- First gear on a small brushless motor: it turns a 45-tooth steel wheel at 5 : 1.
- Datum: the motor's mounting face. The plain steel shaft is 1.5 mm across and ends at 3.7. The motor's nose, 5.2 across, ends at 0.8.
- The wheel has module 0.3, 20 degrees, profile shift -0.5. Its axis is 8.1 away and its teeth lie between 2.55 and 3.55.
- Room: a pocket 5.4 across with its roof at 4.0.
- 20.7 mN m in a stall; 31,000 rpm running free; greased.
- The shaft has no flat or key. Its tail can be supported during assembly.
- 5,000 a year.

With 45 teeth at 5 : 1, this pinion has nine. Nine would be undercut, so they get a profile shift of +0.5, which also matches the wheel's -0.5 at standard centres.

The shaft is plain, so friction alone must drive. The bore is 1.48, or 0.02 tight, and held to JS7. Between bore and tooth roots there is only 0.38 mm of wall. Brass can stretch over the shaft where a hardened ring might crack. To pass 20.7 mN m at a friction of 0.12, the fit needs about 38 MPa of pressure, or some 100 MPa in that wall. The 0.02 stretches the bore by over 1%, past the brass's yield, so the grip is well above that.

It is turned and hobbed from C360 bar, which cuts cleanly at this size. The length of 1.5 covers the wheel's 1 mm face with some to spare at both ends, and finishes flush with the shaft. A 0.2 chamfer at one end starts it on the shaft.

The model, in CadQuery:

```python
"""Motor pinion. Its chamfered end is z = 0 and sits 2.2 above the motor's mounting face. Pressed on while an anvil bears on the shaft's tail."""

import math
import cadquery as cq

PINION_PRESS = 0.02  # interference of the motor pinion, which drives by friction alone
BACKLASH = 0.01  # off each tooth's thickness


class Gear:
    def __init__(self, module, teeth, shift, backlash=BACKLASH):
        self.module, self.teeth, self.shift, self.backlash = module, teeth, shift, backlash


PRESSURE_ANGLE, ROOT_ROUND = 20, 0.25
MOTOR_PINION = Gear(0.3, 9, 0.5)
TOPPING = 0.06  # off each outside diameter
MOTOR_PINION_H = 1.5
FINE_LEAD_IN = 0.2  # chamfer at the bore's mouth, kept small for the thin wall
MOTOR_SHAFT_D = 1.5
MOTOR_PINION_BORE = MOTOR_SHAFT_D - PINION_PRESS


def polar(radius, degrees):
    return radius * math.cos(math.radians(degrees)), radius * math.sin(math.radians(degrees))


def tip_d(gear):
    return gear.module * (gear.teeth + 2 + 2 * gear.shift) - TOPPING


def root_d(gear):
    return gear.module * (gear.teeth - 2.5 + 2 * gear.shift)


def flank(gear, tip, root):
    """One involute flank from root to tip, as radius and degrees from the tooth's middle."""
    pressure, pitch_d = math.radians(PRESSURE_ANGLE), gear.module * gear.teeth
    base_r = pitch_d / 2 * math.cos(pressure)
    thickness = gear.module * (math.pi / 2 + 2 * gear.shift * math.tan(pressure)) - gear.backlash
    at_base = thickness / pitch_d + math.tan(pressure) - pressure
    start = max(base_r, root / 2)
    radii = [start + (tip / 2 - start) * share for share in (0, 0.15, 0.4, 0.7, 1)]
    rolls = [math.acos(base_r / r) for r in radii]
    return [(r, math.degrees(at_base - math.tan(a) + a)) for r, a in zip(radii, rolls)]


def toothed(gear, tip=None, root=None, phase=0):
    """A gear's outline, with a tooth at the angle phase. The roots are rounded, unless a root circle is given."""
    tip, pitch = tip or tip_d(gear), 360 / gear.teeth
    root, foot_d = (root, root) if root else (root_d(gear), root_d(gear) + 2 * ROOT_ROUND * gear.module)
    side = flank(gear, tip, foot_d)
    foot = side[0][1]
    outline = cq.Workplane("XY").moveTo(*polar(foot_d / 2, phase - foot))
    for k in range(gear.teeth):
        middle = phase + k * pitch
        rising = [polar(r, middle - a) for r, a in side]
        falling = [polar(r, middle + a) for r, a in reversed(side)]
        if side[0][0] > foot_d / 2:
            outline = outline.lineTo(*rising[0])
        outline = (
            outline.spline(rising[1:], includeCurrent=True)
            .threePointArc(polar(tip / 2, middle), falling[0])
            .spline(falling[1:], includeCurrent=True)
        )
        if side[0][0] > foot_d / 2:
            outline = outline.lineTo(*polar(foot_d / 2, middle + foot))
        outline = outline.threePointArc(
            polar(root / 2, middle + pitch / 2), polar(foot_d / 2, middle + pitch - foot)
        )
    return outline.close()


result = (
    toothed(MOTOR_PINION)
    .extrude(MOTOR_PINION_H)
    .faces(">Z")
    .workplane(origin=(0, 0, 0))
    .hole(MOTOR_PINION_BORE)
    .faces("<Z")
    .edges(cq.selectors.NearestToPointSelector((0, 0, 0)))
    .chamfer(FINE_LEAD_IN)
)
```
